- Turns a micro servo's output arm: 0.28 N·m at stall, ±90°. Heights in mm from its lower face.
- Driving pinion: steel, 8 teeth, module 0.3, 20°, shift +0.35, centres 5.6, from -0.25 to 3.3. Ratio wanted 3.6:1; room round the teeth 9.4 across.
- Upper bush: bore 4.0, from 4.8 to 6.3; it also limits upward movement.
- Arm: pushed on from above, its underside at 7.0; takes a 20-tooth spline, 3.9 across and 3.3 long. An M2 screw reaches 3.3 into this part.
- Hard 1.6 shaft from below, up to 3.7; the top 1.5 has a flat 0.55 from the axis, which must set its angle.
- Knurled 1.03 stop pin, 3.1 from the axis, opposite the pinion at neutral, its head on the wheel's top face. Fixed stop lugs start at 3.3; another gear turns below -0.05.
- 50,000 a year; greased. Our hobber starts at module 0.3.

Everything here is round about one axis except teeth, flat and pin hole, so it is turned from free-cutting brass. The 29 teeth are module 0.3, which the hobber can cut, and 3.1 mm wide to share 64 N. Brass flanks will wear before the steel pinion does.

Above the wheel, a 4.5 mm shoulder ends at 4.65, so the bush face leaves 0.15 mm of end play. The journal is 3.98 mm, for 0.02 mm in the bush. The spline is rolled up to 3.9 mm, with a chamfered end to lead the arm on, and an M2 thread runs down its middle.

From below, the shaft's seat is 1.58 mm for a press. It is round first and then a D: its ledge stops the shaft, and its flat sets the angle. The D runs on 0.2 mm past the shaft's end.

The stop pin's 1.0 mm hole goes through the wheel under teeth that never reach the pinion, as the gear turns only 90° each way.

The part in CadQuery (millimetres):

```python
"""Output gear."""

import math
import cadquery as cq


class Gear:
    def __init__(self, module, teeth, shift, tip_d, root_d, face):
        self.module, self.teeth, self.shift = module, teeth, shift
        self.tip_d, self.root_d, self.face = tip_d, root_d, face


Z_TOWER = 25.3
COLLAR_H = 0.9
LEAD_IN, BREAK = 0.3, 0.1  # chamfers at large and small seats
Z_DECK = 16.3
PRESSURE_ANGLE = 20
BACKLASH = 0.015
ROOT_FILLET = 0.25
WHEEL_1 = Gear(0.2, 46, -0.96, 9.18, 8.32, 0.5)
WHEEL_2 = Gear(0.2, 47, -0.96, 9.38, 8.52, 0.7)
PINION_2 = Gear(0.2, 13, 0.5, 3.2, 2.34, 1.55)
OUTPUT_WHEEL = Gear(0.3, 29, -0.18, 9.1, 7.84, 3.1)
FLOAT, END_PLAY, WHEEL_GAP = 0.05, 0.15, 0.25  # grease film at a thrust face; over each stack; between wheels that overlap
Z_WHEEL_1 = Z_DECK + END_PLAY
Z_WHEEL_2 = Z_WHEEL_1 + WHEEL_1.face + WHEEL_GAP
Z_OUTPUT = Z_WHEEL_2 + WHEEL_2.face + PINION_2.face + FLOAT
RUNNING = 0.02
SHAFT_PRESS = 0.02
SHAFT_D = 1.6
SHAFT_SEAT_L = 3.7
FLAT_AT = 0.55
KEY_L = 1.5
KEY_RELIEF = 0.2  # the D hole runs on past the shaft's end
BUSH_BORE = 4.0
BUSH_L = 1.5
BUSH_SHOULDER = 0.4
Z_BUSH = Z_TOWER + COLLAR_H - BUSH_SHOULDER - BUSH_L
JOURNAL_D, THRUST_D = BUSH_BORE - RUNNING, 4.5
THRUST_L = Z_BUSH - END_PLAY - Z_OUTPUT  # the output gear's shoulder sets its end play
STOP_HOLE = 1.0
STOP_R = 3.1
Z_ARM = 26.5
SPLINE_D, SPLINE_L, SPLINE_TEETH, SPLINE_DEPTH = 3.9, 3.3, 20, 0.25  # rolled up from a blank of its mean diameter
OUTPUT_L = Z_ARM + SPLINE_L - Z_OUTPUT
ARM_SCREW_D = 2.0
THREAD_L, TAP_DRILL = 4.2, 1.6


def polar(r, angle):
    return (r * math.cos(angle), r * math.sin(angle))


def toothed_outline(gear):
    """Involute teeth with rounded roots, the first on +X."""
    angle = math.radians(PRESSURE_ANGLE)
    base_r, root_r, tip_r = gear.module * gear.teeth / 2 * math.cos(angle), gear.root_d / 2, gear.tip_d / 2
    fillet_r, step = ROOT_FILLET * gear.module, 2 * math.pi / gear.teeth
    foot_r = root_r + fillet_r
    middle_r = (base_r + tip_r) / 2

    def flank(k, r, side, aside=0.0):
        roll = math.acos(min(base_r / r, 1))
        half = (math.pi / 2 + 2 * gear.shift * math.tan(angle) - BACKLASH / gear.module) / gear.teeth
        half += (math.tan(angle) - angle) - (math.tan(roll) - roll) + aside / r
        return polar(r, k * step + side * half)

    outline = cq.Workplane("XY").moveTo(*flank(0, root_r, -1, fillet_r))
    for k in range(gear.teeth):
        outline = (
            outline.radiusArc(flank(k, foot_r, -1), 1.1 * fillet_r)
            .lineTo(*flank(k, base_r, -1))
            .threePointArc(flank(k, middle_r, -1), flank(k, tip_r, -1))
            .threePointArc(polar(tip_r, k * step), flank(k, tip_r, 1))
            .threePointArc(flank(k, middle_r, 1), flank(k, base_r, 1))
            .lineTo(*flank(k, foot_r, 1))
            .radiusArc(flank(k, root_r, 1, fillet_r), 1.1 * fillet_r)
            .threePointArc(polar(root_r, (k + 0.5) * step), flank(k + 1, root_r, -1, fillet_r))
        )
    return outline.close()


def keyed_outline(d, flat_at):
    """A D hole, with its flat toward +Y."""
    half = math.sqrt((d / 2) ** 2 - flat_at**2)
    return cq.Workplane("XY").moveTo(-half, flat_at).threePointArc((0, -d / 2), (half, flat_at)).close()


def spline_outline(z, d):
    step = 2 * math.pi / SPLINE_TEETH
    tooth = [(d / 2, -0.1), (d / 2, 0.1), (d / 2 - SPLINE_DEPTH, 0.4), (d / 2 - SPLINE_DEPTH, 0.6)]
    points = [polar(r, (k + share) * step) for k in range(SPLINE_TEETH) for r, share in tooth]
    return cq.Workplane("XY", origin=(0, 0, z)).polyline(points).close()


face, spline_from, seat_d = OUTPUT_WHEEL.face, OUTPUT_L - SPLINE_L, SHAFT_D - SHAFT_PRESS
tip = SPLINE_D / 2

# Wheel, thrust shoulder, journal and spline
lead_in = (
    cq.Workplane("XZ")
    .polyline([(tip - LEAD_IN, OUTPUT_L), (tip + LEAD_IN, OUTPUT_L), (tip + LEAD_IN, OUTPUT_L - 2 * LEAD_IN)])
    .close()
    .revolve(360, (0, 0, 0), (0, 1, 0))
)
gear = (
    toothed_outline(OUTPUT_WHEEL)
    .extrude(face)
    .union(cq.Workplane("XY").circle(THRUST_D / 2).extrude(THRUST_L))
    .union(cq.Workplane("XY").circle(JOURNAL_D / 2).extrude(spline_from))
    .union(spline_outline(spline_from, SPLINE_D).extrude(SPLINE_L))
    .cut(lead_in)
)

# M2 for the arm screw, with a countersunk mouth
gear = (
    gear.faces(">Z")
    .workplane(origin=(0, 0, OUTPUT_L))
    .cskHole(ARM_SCREW_D, ARM_SCREW_D + 2 * BREAK, 90, depth=THREAD_L)
    .faces(">Z")
    .workplane(origin=(0, 0, OUTPUT_L))
    .hole(TAP_DRILL, OUTPUT_L - SHAFT_SEAT_L - KEY_RELIEF)
)

# The drive shaft's seat: round, then a D whose ledge stops the shaft and clocks it to the stop pin
gear = (
    gear.faces("<Z")
    .workplane(origin=(0, 0, 0))
    .cskHole(seat_d, seat_d + 2 * BREAK, 90, depth=SHAFT_SEAT_L - KEY_L)
    .cut(keyed_outline(seat_d, FLAT_AT).extrude(SHAFT_SEAT_L + KEY_RELIEF))
)

# The stop pin stands over teeth that never mesh
gear = gear.cut(cq.Workplane("XY").center(0, STOP_R).circle(STOP_HOLE / 2).extrude(face))

result = gear
```
